- Encloses the motor behind the top of a vertical slide, and carries the moving end of a cable chain.
- Datum: the flat back of the slide's bed, at mid-width and mid-stroke. The bed is 100 mm wide and ends 139 mm up.
- Motor: 56.4 mm square, 3 mm right and 108 mm up, reaching 62 mm back. A 50 mm round brake behind it reaches 96 mm back. Both shift 2 mm when the belt is tensioned.
- Chain: arrives from the right, 130 mm up and 49.5 mm back. Its flange has M3 holes 44 mm apart and a window of 27 x 15 mm.
- Through the chain come motor, brake and sensor leads and three 4 mm air tubes. The tubes go on to the left, the sensor lead downward.
- It moves at 500 mm/s with the slide. One per machine, 200 machines a year.

The chain's end needs a firm wall and the motor needs a cover, so one folded box of 1.5 mm steel does both. It is 99.5 mm wide, 72 mm high and 85 mm deep. A deeper box could swallow the brake, but I let its last 11 mm stand out through a 54 mm hole, which leaves 2 mm all round. Tensioning lifts the brake by up to 2 mm, so as drawn it can touch the hole's edge, with nothing left for errors in the folds. Before the hood is made, the hole must grow to 56 mm and move up 1 mm, which keeps at least 2 mm clear over the whole shift.

The sides and bottom fold up from the back, and the top folds over from the left side. That side runs 15 mm past the bed's back and lies on the bed's flank with two M3 screws. A lip under the bottom takes two more, so the hood is held in two planes against the chain's tug.

The right wall has a 16 x 27 mm window for leads and tubes, and two clinch nuts for the chain's flange, since 1.5 mm of sheet holds only three turns of an M3 thread. Four 9 mm holes take grommets for the tubes and the sensor lead. It is tumbled, then powder coated.

The model, in CadQuery:

```python
"""Z motor hood. Sides and bottom fold up from the back; the top folds over from the left side. The end of the brake stands out of the back.
The origin lies on the bed's rail seat, 6 in front of the bed's flat back; x points right, y up and z to the front."""

import math
import cadquery as cq

SHEET, BUSH_D, CLINCH_D = 1.5, 9, 4.2
FLOOR = 6
WHEEL_PAST = 58
BRAKE_D = 50
TENSION = 2
BEAM_Z = 449
BEAM_H = 100
BEAM_SEAT = 411
X_PAD_TOP = 45
CHAIN_PITCH = 17
CHAIN_H = 18
CHAIN_BEND = 7
CHAIN_START = (-275, 415.5, BEAM_Z + BEAM_H / 2 + CHAIN_H / 2 + 0.5)
BRACKET_HOLES = (-22, 22)
Z_MID = 455
Z_W = 100
Z_SEAT = BEAM_SEAT - X_PAD_TOP - FLOOR
Z_DRIVE_X = 3
Z_TRAVEL = 100
Z_HOOD_X, Z_HOOD_Y, Z_HOOD_D = (-Z_W / 2 - SHEET, 48), (74, 146), 85
Z_HOOD_FOOT, Z_HOOD_SIDE, Z_HOOD_LEAD = [(-40, 66), (38, 66)], (85, 115), (36, Z_HOOD_Y[0], -24)
Z_HOOD_TUBES = [(134, -35 - 13.5 * k) for k in range(3)]


def block(x, y, z):
    size = [b - a for a, b in (x, y, z)]
    return cq.Workplane("XY").box(*size, centered=False).translate((x[0], y[0], z[0]))


def drill(plane, origin, points, d, depth=SHEET):
    return cq.Workplane(plane, origin=origin).pushPoints(points).circle(d / 2).extrude(depth)


(x0, x1), (y0, y1), d, back, r = Z_HOOD_X, Z_HOOD_Y, Z_HOOD_D, -FLOOR - Z_HOOD_D, 2 * SHEET
front = back + d

# The chain's end: its links turn half a circle over CHAIN_BEND links
y = CHAIN_START[2] + CHAIN_PITCH / math.sin(math.pi / (2 * CHAIN_BEND)) - Z_MID
z = Z_SEAT - CHAIN_START[1]

# Back with the left and right sides
sides = (
    cq.Workplane("XZ", origin=(0, y1 - r, 0))
    .moveTo(x0, front + 15)
    .lineTo(x0, back + r)
    .tangentArcPoint((x0 + r, back), relative=False)
    .lineTo(x1 - r, back)
    .tangentArcPoint((x1, back + r), relative=False)
    .lineTo(x1, front - 0.5)
    .lineTo(x1 - SHEET, front - 0.5)
    .lineTo(x1 - SHEET, back + r)
    .tangentArcPoint((x1 - r, back + SHEET), relative=False)
    .lineTo(x0 + r, back + SHEET)
    .tangentArcPoint((x0 + SHEET, back + r), relative=False)
    .lineTo(x0 + SHEET, front + 15)
    .close()
    .extrude(y1 - y0 - 2 * r)
)

# Back with the bottom and its lip
lip_end = y0 + SHEET - 14
bottom = (
    cq.Workplane("YZ", origin=(x0 + r, 0, 0))
    .moveTo(lip_end, front - SHEET)
    .lineTo(y0 - SHEET, front - SHEET)
    .tangentArcPoint((y0, front - r), relative=False)
    .lineTo(y0, back + r)
    .tangentArcPoint((y0 + r, back), relative=False)
    .lineTo(y1 - r, back)
    .lineTo(y1 - r, back + SHEET)
    .lineTo(y0 + r, back + SHEET)
    .tangentArcPoint((y0 + SHEET, back + r), relative=False)
    .lineTo(y0 + SHEET, front - r)
    .tangentArcPoint((y0 - SHEET, front), relative=False)
    .lineTo(lip_end, front)
    .close()
    .extrude(x1 - x0 - 2 * r)
)

# Top, folded over from the left side
top = (
    cq.Workplane("XY", origin=(0, 0, back + r + 0.5))
    .moveTo(x0, y1 - 2 * r)
    .lineTo(x0, y1 - r)
    .tangentArcPoint((x0 + r, y1), relative=False)
    .lineTo(x1, y1)
    .lineTo(x1, y1 - SHEET)
    .lineTo(x0 + r, y1 - SHEET)
    .tangentArcPoint((x0 + SHEET, y1 - r), relative=False)
    .lineTo(x0 + SHEET, y1 - 2 * r)
    .close()
    .extrude(d - r - 1)
)

part = (
    sides.union(bottom)
    .union(top)
    .union(block((x0 + r, x1), (y1 - SHEET, y1), (back, back + r + 1)))
    .union(block((x0 + r + 1, x1 - r - 1), (y1 - r, y1 - 2), (back, back + SHEET)))
    .union(block((x1 - SHEET, x1), (y0, y1 - 2), (back + r, front - 0.5)))
)

# Screws
part = part.cut(drill("XY", (0, 0, front - SHEET), Z_HOOD_FOOT, 3.8))
part = part.cut(drill("YZ", (x0, 0, 0), [(side, 4) for side in Z_HOOD_SIDE], 3.8))

# Chain opening and its bracket
opening = (
    cq.Workplane("YZ", origin=(x1 - SHEET, y - 1, z))
    .rect(16, 27)
    .extrude(SHEET)
    .edges("|X")
    .fillet(2)
)
part = part.cut(opening)
part = part.cut(drill("YZ", (x1 - SHEET, 0, 0), [(y, z + dz) for dz in BRACKET_HOLES], CLINCH_D))

# For the sensor's lead and the three air tubes
part = part.cut(drill("XZ", (0, y0, 0), [(Z_HOOD_LEAD[0], Z_HOOD_LEAD[2])], BUSH_D, -SHEET))
part = part.cut(drill("YZ", (x0, 0, 0), Z_HOOD_TUBES, BUSH_D))

# Brake
part = part.cut(drill("XY", (0, 0, back), [(Z_DRIVE_X, Z_TRAVEL / 2 + WHEEL_PAST)], BRAKE_D + 2 * TENSION))

result = part
```
